Each filter set in a fluorescence microscope's turret needs a holder, 2,400 a year, that turns level excitation light from outside the turret up to the objective and lets fluorescence down. About the point where the beams cross, it holds a 25 × 3 mm filter on the outer side, a 26 × 36 × 1 mm dichroic whose front face passes through that point at 45°, and another 25 × 3 mm filter below, with 22 mm clear through both filters. Users slide it inward along a 60° dovetail groove (floor 29 mm below the point, 3 mm deep, 28.1 mm wide at the floor) to a pin 17 mm inward, and an M3 screw clamps its side 11 mm outward and 22.5 mm below; the turret's axis is 54 mm inward, equal holders stand at 45° on either side, a wall is 20 mm outward and a roof 17 mm above.

One section serves all 2,400 holders, and at 30 mm each they use 72 m of it a year. It is therefore extruded in aluminium: the 45° face and the 4 mm outer wall come from the die, and the bar is sawn, bored and dovetailed.

The sloping face lies 1 mm behind the crossing point, so the 1 mm dichroic brings its front face onto it. The lower filter drops through a 25 mm bore onto a 22 mm lip; then the dichroic is bonded above, its corners resting beside the bore. The outer filter has a similar seat in the wall.

The width of 30 mm is set by the neighbours. At the inner end, 54 − 17 = 37 mm from the turret's axis, half a bay is 37 × tan 22.5° = 15.3 mm.

The dovetail foot is 28 mm wide and 3.1 mm high. In a 3 mm groove it rests on the floor, with the body 0.1 mm clear. The clamp screw meets at least about 7 mm of solid metal beside the bore.

The model, in OpenSCAD:

```openscad
// Cube. The beams cross at its origin. Filters 25 across, dichroic 26 x 36 x 1.

$fn = 96;
eps = 0.01;

CUBE_FOOT = 28;
FOOT_HEIGHT = 3.1;

// Outline across X, as (y, z)
CUBE_SECTION = [[-17, -29], [17, -29], [17, 15], [13, 15], [13, -13.5], [12.09, -13.5], [-16, 14.59], [-17, 14.59]];

module cube_blank() {
    rotate([90, 0, 90])
        linear_extrude(30, center = true)
            polygon(CUBE_SECTION);
}

// What is cut away on the +X side of the dovetail foot, as (x, z)
module foot_side(z) {
    half = CUBE_FOOT / 2;
    slope = tan(30);
    polygon([
        [half + eps * slope, z - eps],
        [15 + eps, z - eps],
        [15 + eps, z + FOOT_HEIGHT],
        [half - FOOT_HEIGHT * slope, z + FOOT_HEIGHT]
    ]);
}

module foot_cut() {
    rotate([90, 0, 0])
        linear_extrude(34 + 2 * eps, center = true)
            for (side = [0, 1])
                mirror([side, 0])
                    foot_side(-29);
}

// A hole of diameter d between two heights
module bore(d, low, high) {
    translate([0, 0, low])
        cylinder(d = d, h = high - low);
}

difference() {
    cube_blank();
    foot_cut();

    bore(22, -29 - eps, -22 + eps);
    bore(25, -22, 15 + eps);

    // Towards +Y
    rotate([-90, 0, 0]) {
        bore(22, 13 - eps, 14 + eps);
        bore(25, 14, 17 + eps);
    }
}
```
